The bridge of a gantry sheet loader is made of two equal lengths, welded end to end at x = 0; design one length. The bridge rests on soles 380 mm long, centred at x = -3100, +120 and +3100 mm, and must reach the outer ends of the outer soles. A carriage of 17 kN travels along it, its weight hanging 285 mm ahead of the front face, and may bend it by 1 mm at most. Guide and rack pads are welded to flat surfaces: on top, one 50 mm wide, centred 50 mm behind the front face, and one 40 mm wide, centred 205 mm behind it; on the front, one 50 mm wide, centred 45 mm above the underside. Eighty lengths a year, for indoor use.

The overhanging carriage twists the bridge as well as bending it, which calls for a closed section. I take S235 square tube, 250 x 250 x 10 mm, sawn to 3290 mm: 3100 to the outer sole's centre plus half its length.

The pads settle the width. They need flat steel from 25 to 225 mm behind the front face. With 20 mm corner radii, as drawn, this tube is flat from 20 to 230, and the lower pad on the front starts where the corner ends. But 20 mm is the least that EN 10219 allows a cold-formed tube of this wall. The most is 30, which leaves it flat only from 30 to 220: the pads on top would overhang the flat by 5 mm, and the one on the front by 10. So the tube must be ordered hot-finished, with corners of nominally 15 mm, and with 20 mm written into the order as the largest outer radius.

Over the longer span of 3220 mm, taken as simply supported, 17.1 kN in the middle gives 13.8 kN m, or 20 MPa, and a sag of 0.6 mm. The torque of 17.1 x 0.41 = 7 kN m adds 6 MPa of shear.

A 6 mm hole at mid-length lets air out while the tube is welded shut.

The model, in build123d:

```python
"""One length of the main beam. z runs along it, outward from the weld at the brief's x = 0; y is up, and the section is centred on z."""

import math
from collections import namedtuple
from build123d import *

Section = namedtuple("Section", "kind w h wall", defaults=(0, 0))
Bore = namedtuple("Bore", "at along d depth kind pitch sink", defaults=("plain", 0, 0))
BEAM_TUBE = Section("box", 250, 250, 10)
BEAM_HALF = 3290


def rect(x0, x1, y0, y1, r=0):
    with BuildSketch() as sketch:
        with Locations(((x0 + x1) / 2, (y0 + y1) / 2)):
            RectangleRounded(x1 - x0, y1 - y0, r) if r else Rectangle(x1 - x0, y1 - y0)
    return sketch.sketch


def centred(w, h, r=0):
    return rect(-w / 2, w / 2, -h / 2, h / 2, r)


def poly(*corners):
    with BuildSketch() as sketch:
        Polygon(*corners, align=None)
    return sketch.sketch


def discs(d, centres=((0, 0),)):
    with BuildSketch() as sketch:
        with Locations(*centres):
            Circle(d / 2)
    return sketch.sketch


def section_sketch(s):
    """Stock section; a hollow one is drawn with corners of two walls' radius, the least that EN 10219 allows a 10 mm wall."""
    if s.kind == "box":
        return centred(s.w, s.h, 2 * s.wall) - centred(s.w - 2 * s.wall, s.h - 2 * s.wall, s.wall)
    if s.kind == "angle":
        return poly((0, 0), (s.w, 0), (s.w, s.wall), (s.wall, s.wall), (s.wall, s.h), (0, s.h))
    return discs(s.w) if s.kind == "round" else centred(s.w, s.h)


def layer(sketch, z0, z1, mode=Mode.ADD, plane=Plane.XY):
    extrude(plane.offset(z0) * sketch, z1 - z0, dir=plane.z_dir, mode=mode)


def drill(holes):
    cutters = [Solid.make_cylinder(h.d / 2, h.depth, Plane(h.at, z_dir=h.along)) for h in holes]
    cones = [Solid.make_cone(h.sink / 2, 0, h.sink / 2, Plane(h.at, z_dir=h.along)) for h in holes if h.sink]
    cones += [Solid.make_cone(h.d / 2, 0, 0.3 * h.d, Plane(h.at, z_dir=h.along).offset(h.depth)) for h in holes if h.kind == "blind"]
    for tools in (cutters, cones):
        if tools:
            add(tools, mode=Mode.SUBTRACT)


def in_face(s, face, d, spots, kind="plain", depth=None, sink=0):
    """Holes in one face of a section at (across, along) spots: through the wall of a tube, or through a bar."""
    nx, ny = {"+x": (1, 0), "-x": (-1, 0), "+y": (0, 1), "-y": (0, -1)}[face]
    depth = depth or (s.wall + 1 if s.wall else s.w if nx else s.h)
    return [Bore((nx * s.w / 2, a, z) if nx else (a, ny * s.h / 2, z), (-nx, -ny, 0), d, depth, kind, 0, sink) for a, z in spots]


def vent(s, z, face="-y"):
    """Lets the air out of a tube that is welded shut"""
    return in_face(s, face, 6, [(0, z)])


def with_stock(builder, **stock):
    """The finished piece, with the stock and hole list that its programs are written from."""
    piece = builder.part
    piece.stock = stock
    return piece


section = BEAM_TUBE
length = BEAM_HALF
holes = vent(BEAM_TUBE, BEAM_HALF / 2)
bevels = None

with BuildPart() as bar:
    if bevels:
        start, end = (math.tan(math.radians(b)) for b in bevels)
        layer(section_sketch(section), -section.h, length + section.h)
        split(bisect_by=Plane((0, 0, 0), z_dir=(0, -start, 1)), keep=Keep.TOP)
        split(bisect_by=Plane((0, 0, length), z_dir=(0, -end, 1)), keep=Keep.BOTTOM)
    else:
        layer(section_sketch(section), 0, length)
    drill(holes)

result = with_stock(bar, section=section, length=length, holes=list(holes), bevels=bevels)
```
